Along each side of a robotic pool cleaner one endless loop must carry the drive to the front and rear rollers and grip on steps; 40,000 a year, in chlorinated water with sand. With heights from a line 1 mm above the floor below the robot's middle, it wraps end wheels of 31.5 mm radius at (±211, 41) mm with 24 grooves each, passes under smooth idlers of 15 mm radius at (±66, 66) mm, which press on its outside, and goes over a drive wheel of 37 mm radius at (0, 102) mm with 28 grooves. The grooves are 2.3 mm deep and narrow from 4.6 to 3 mm, the flanges stand 17.6 mm apart, no centre can be adjusted, and the drive wheel gives 2.7 N m, at most 6 N m; the loop must stay inside the 42 mm radius of the foam rings that carry the robot.

With fixed centres the loop itself has to supply the tension. It is moulded endless in TPU, about 4% (47 mm) shorter than its path, and stretched on with an estimated 117 N. With both rollers sharing the load, the returning run stays taut only up to a pull of twice the tension, while 2.7 N m pulls with 70 N and 6 N m with 156 N, so 156 / 2 = 78 N must last. A loop 12 mm short has 30 N and stays taut only up to 60 N; at the peak some 20 mm of slack gathers and the cogs can jump. One 32 mm short has the 78 N only when new, for TPU kept stretched loses roughly a third of its tension. Hence the 78 × 3 / 2 = 117 N when new; a trial loop must show that 78 N is left after some weeks on its wheels.

- The band is 16 mm wide, which leaves 0.8 mm to each flange, and 3 mm thick. At 6 N m the pull is 6 / 0.0385 = 156 N, or 3.2 MPa; in a new loop the driving run carries 117 + 78 = 195 N, or 4.1 MPa.
- There are 137 pitches of 8.3 mm, which stretch to the grooves' 8.6 mm on the wheels. Each has a cog 2 mm high inside and a tread 3 mm high outside.
- The idlers make the loop wrap the drive wheel over 158°, so about 12 grooves share the pull.
- On the end wheels the treads reach a radius of 37.5 mm and stay clear of a flat floor.
- A new loop can draw each end wheel inward with 2 × 117 = 234 N. Only the side covers hold the outer ends of the 8 mm axles, and without them the loop bends these ends in by some 6 mm. The assembly's designer is therefore asked for a jig that reaches in from below and holds the end wheels 422 mm apart until the cover is on.
- With a friction of 0.2 in their 8 and 10 mm bores, the wheels and idlers take some 33 N of the 70 N pull while the loop is new, and 22 N once 78 N of tension is left.

It is moulded in its running shape, 489 × 134 mm before it is stretched, which takes less mould area than a ring 370 mm across. The mould parts at mid-width, and the gate sits on a tread.

CAD program (CadQuery, mm):

```python
"""Track. x and y are the brief's places along the robot and up; z is the distance from the robot's centre plane."""

import math
import cadquery as cq

AXLE_X = 211
AXLE_Z = 41
TRACK_IN, TRACK_OUT, BAND, TREAD, COG = 157, 173, 3, 3, 2
TRACK_TIGHT = 3.9  # so far inside each wheel: 47 mm short, stretched on with about 117 N in TPU of 45 Shore D
TRACK_COGS = 137  # they match the wheels' grooves once the loop is stretched on
WHEEL_R = 31.5
WHEEL_TEETH = 24
DRIVE_Z, DRIVE_TEETH = 102, 28
IDLER_X = 66
IDLER_Z = 66
IDLER_R = 15
DRIVE_R = (WHEEL_R + BAND / 2) * DRIVE_TEETH / WHEEL_TEETH - BAND / 2


def polar(r, degrees):
    return r * math.cos(math.radians(degrees)), r * math.sin(math.radians(degrees))


def track_path():
    """The middle line of the track's band as (length, centre, radius, start angle, whether curved): it wraps the end wheels and the drive wheel, and dips under the idlers."""
    wheel, drive, idler = (r + BAND / 2 - TRACK_TIGHT for r in (WHEEL_R, DRIVE_R, IDLER_R + TREAD))
    rolls = [
        (cq.Vector(AXLE_X, AXLE_Z), wheel),
        (cq.Vector(IDLER_X, IDLER_Z), -idler),
        (cq.Vector(0, DRIVE_Z), drive),
        (cq.Vector(-IDLER_X, IDLER_Z), -idler),
        (cq.Vector(-AXLE_X, AXLE_Z), wheel),
    ]
    pairs = list(zip(rolls, rolls[1:] + rolls[:1]))
    normals = [math.degrees(math.atan2((b - a).y, (b - a).x) - math.acos((r - s) / (b - a).Length)) for (a, r), (b, s) in pairs]
    spans = []
    for k, ((a, r), (b, s)) in enumerate(pairs):
        spans.append((abs(r) * math.radians((math.copysign(1, r) * (normals[k] - normals[k - 1])) % 360), a, r, normals[k - 1], True))
        spans.append((math.sqrt((b - a).Length ** 2 - (r - s) ** 2), a, r, normals[k], False))
    return spans


path = track_path()
path_length = sum(span[0] for span in path)
pitch = path_length / TRACK_COGS


def track_point(along, out=0):
    """A point so far along the band and so far outside its middle."""
    along %= path_length
    for length, centre, r, angle, curved in path:
        if along <= length + 1e-9:
            angle += curved * math.degrees(along / r)
            p = centre + cq.Vector(*polar(r + out, angle)) + cq.Vector(*polar(0 if curved else along, angle + 90))
            return p.x, p.y
        along -= length


tread = [track_point(k * pitch + s, BAND / 2 + h) for k in range(TRACK_COGS) for s, h in ((-2.5, 0), (-1.3, TREAD), (1.3, TREAD), (2.5, 0))]
cogs = [track_point(k * pitch + s, -BAND / 2 - h) for k in range(TRACK_COGS) for s, h in ((-2, 0), (-1.2, COG), (1.2, COG), (2, 0))]
track = (
    cq.Workplane("XY", origin=(0, 0, TRACK_IN))
    .polyline(tread).close()
    .polyline(cogs).close()
    .extrude(TRACK_OUT - TRACK_IN)
)

result = track
```
